A lantern's handle swings on two of these, one at each end. Measured from the handle's inner face:

- Outwards: the handle's flattened end, 1.8 mm thick, with a 2.6 mm hole. The part must turn with the handle.
- Inwards: a fixed sheet ear, 0.5 mm thick, with a 3.7 mm hole. Behind it goes a single-wave washer, bowed away from the ear, 3.7 x 8 mm, 1.1 mm high when free, with a rate of 22 N/mm.
- The washer must be held at 8 to 10 N, so that the handle stays where it is set. Nobody should have to adjust this.
- Load: 16 N across the axis. Swing: 151° each way.
- Inside the ear there is 17 mm of depth and room for a support only. Tools reach the outside freely.
- Silver colour to match nickel silver, unplated. 1,000 a year.

The washer's force has to come from a fixed length, not from how hard someone hammers. That calls for a shoulder. At 9 N the washer is squeezed 0.4 mm, to 0.7 mm; with the 0.5 mm ear, the shoulder is 1.2 mm long.

The shoulder is 3.5 mm in diameter and turns freely in the 3.7 mm hole. A 2.5 mm tail passes through the handle and is peened outside, where the punch reaches, to a dome 6 mm across and 1.3 mm high. It clamps the handle against the shoulder's step, so the two turn together. In shear the tail sees 16 / 4.9 = 3.3 MPa.

The head inside is 7 mm across to back the washer, and 1.5 mm high with a low dome. Washer and head together take 2.2 mm of the 17 mm depth. The rivet goes in from inside with its tail still straight and about 5.9 mm long: 1.8 mm for the handle and 4.1 mm to make the dome. That is 8.6 mm in all, so it has room.

It is turned from nickel silver bar in one set-up, which keeps shoulder and tail in line, and matches the handle without plating.

The part in CadQuery (millimetres):

```python
"""Rivet. Its head lies inside, on the washer; its shoulder turns in the ear, and its tail is peened on the handle from outside."""

import math

import cadquery as cq

T = 0.5  # all sheet
ROD_D = 4.5
FLAT_T = 0.4 * ROD_D
WASHER_GAP = 0.7  # squeezed to this, each gives 9 N: 25 Nmm at the handle, which needs 12 to stay up
SHOULDER_D = 3.5
SHOULDER_L = WASHER_GAP + T
TAIL_D = 2.5
HEAD_D, HEAD_H, HEAD_LAND = 7, 1.5, 0.3
PEEN_D, PEEN_H = 6, 1.3


def dome_middle(d, h):
    """Middle of a dome's arc from crown to rim: its distance from the axis, and its depth below the crown."""
    r = ((d / 2) ** 2 + h**2) / (2 * h)
    a = math.atan2(h, d / 2)
    return r * math.sin(a), r * (1 - math.cos(a))


def rivet_blank(tail):
    """A shoulder rivet before it is set; origin on the shoulder's seat."""
    top = SHOULDER_L + HEAD_H
    rim = (HEAD_D / 2, SHOULDER_L + HEAD_LAND)
    x, drop = dome_middle(HEAD_D, HEAD_H - HEAD_LAND)
    return (
        cq.Workplane("XZ")
        .moveTo(0, top)
        .lineTo(0, -tail)
        .lineTo(TAIL_D / 2, -tail)
        .lineTo(TAIL_D / 2, 0)
        .lineTo(SHOULDER_D / 2, 0)
        .lineTo(SHOULDER_D / 2, SHOULDER_L)
        .lineTo(HEAD_D / 2, SHOULDER_L)
        .lineTo(*rim)
        .threePointArc((x, top - drop), (0, top))
        .close()
        .revolve(360, (0, 0, 0), (0, 1, 0))
    )


x, drop = dome_middle(PEEN_D, PEEN_H)
peen = (
    cq.Workplane("XZ")
    .moveTo(0, -FLAT_T - PEEN_H)
    .lineTo(0, -FLAT_T)
    .lineTo(PEEN_D / 2, -FLAT_T)
    .threePointArc((x, -FLAT_T - PEEN_H + drop), (0, -FLAT_T - PEEN_H))
    .close()
    .revolve(360, (0, 0, 0), (0, 1, 0))
)

result = rivet_blank(FLAT_T).union(peen)
```
